We need a left-handed propeller for the direct-drive thrusters of an underwater vehicle.

- Thrust: about 100 N in still water, from a motor rated at 1.6 N m and 1,500 rpm.
- Shaft: 12 mm. A 3 mm cross pin, 24 mm long, drives the propeller. The pin's axis is 2 mm ahead of the hub's rear face.
- A washer and nut hold the hub; the shaft allows a hub 30 mm long.
- Some units run inside a ring of 224 mm bore and must never touch it.
- Sea water, with sunlight on deck.
- Fifteen a year, and blade changes are likely after the first trials.

At fifteen a year, with changes expected, a mould makes no sense, so the propeller is printed solid. ASA stands sunlight and sea water.

It has three blades of 100 mm pitch and measures about 218 mm over the tips, 3 mm clear of the ring all round. I expect 100 N near 940 rpm and 1.5 N m; a tank test must confirm it.

The blades thin from about 9 mm at the hub to 2.6 mm at the tip and are widest, 56 mm, at three quarters of their span. It prints hub down on supports. The layers then lie across the shaft, and blade bending pulls mostly along them rather than apart.

The hub tapers from 40 to 26 mm. Its bore is 12.3 mm, for an easy fit. A 3.3 mm slot, 3.5 mm deep and open to the rear, drops over the cross pin, so torque doesn't rely on the nut's grip.

The model, in FreeCAD:

```python
"""Left propeller."""

import math
import FreeCAD as App
import Part
from FreeCAD import Vector

Z = Vector(0, 0, 1)
O = Vector(0, 0, 0)
MOTOR_SHAFT_D = 12
HUB_Z = 9
HUB_L = 30
DRIVE_PIN_Z = 11
PROP_R = 110
BLADES = 3
PROP_PITCH = 100


def turn(*points):
    """Revolves a half section of (radius, z) about z."""
    corners = [Vector(r, 0, z) for r, z in points]
    return Part.Face(Part.makePolygon(corners + corners[:1])).revolve(O, Z, 360)


def blade(tip_r, pitch, hand):
    """One blade along x: lens sections, each set at the pitch angle of its radius."""
    sections, size = [], (tip_r / PROP_R) ** 0.6
    for share, chord, thick in ((0, 20, 10), (0.25, 36, 8), (0.5, 48, 5.6), (0.75, 56, 4), (0.92, 44, 3), (1, 20, 2.6)):
        r = 8 + (tip_r - 9 - 0.005 * tip_r) * share
        angle = math.atan2(pitch, 2 * math.pi * (8 + (tip_r - 8) * share))
        half = min(chord * size, (HUB_L - 9) / math.sin(angle)) / 2
        thick = max(thick * size, 2.6)
        centre = Vector(r, 0, HUB_L / 2 + 1)
        along = Vector(0, math.cos(angle), hand * math.sin(angle))
        across = Vector(0, -hand * math.sin(angle), math.cos(angle))
        a, b, c, d, low, high = [
            centre + along * x + across * y
            for x, y in ((-half, -0.7), (half, -0.7), (half, 0.7), (-half, 0.7), (0, -thick / 2), (0, thick / 2))
        ]
        sections.append(Part.Wire([
            Part.Arc(a, low, b).toShape(),
            Part.LineSegment(b, c).toShape(),
            Part.Arc(c, high, d).toShape(),
            Part.LineSegment(d, a).toShape(),
        ]))
    return Part.makeLoft(sections, True, False, False, 8)


tip_r = PROP_R
pitch = PROP_PITCH
hand = -1

hub = turn((0, 0), (19.5, 0), (20, 0.5), (20, 6), (13, HUB_L), (0, HUB_L))
one = blade(tip_r, pitch, hand)
part = hub.fuse([one.rotated(O, Z, k * 360 / BLADES + 30) for k in range(BLADES)]).removeSplitter()
part = part.cut(Part.makeCylinder((MOTOR_SHAFT_D + 0.3) / 2, HUB_L, O, Z))
part = part.cut(Part.makeBox(26, 3.3, DRIVE_PIN_Z - HUB_Z + 1.5, Vector(-13, -1.65, 0)))

result = part
Part.show(result)
```
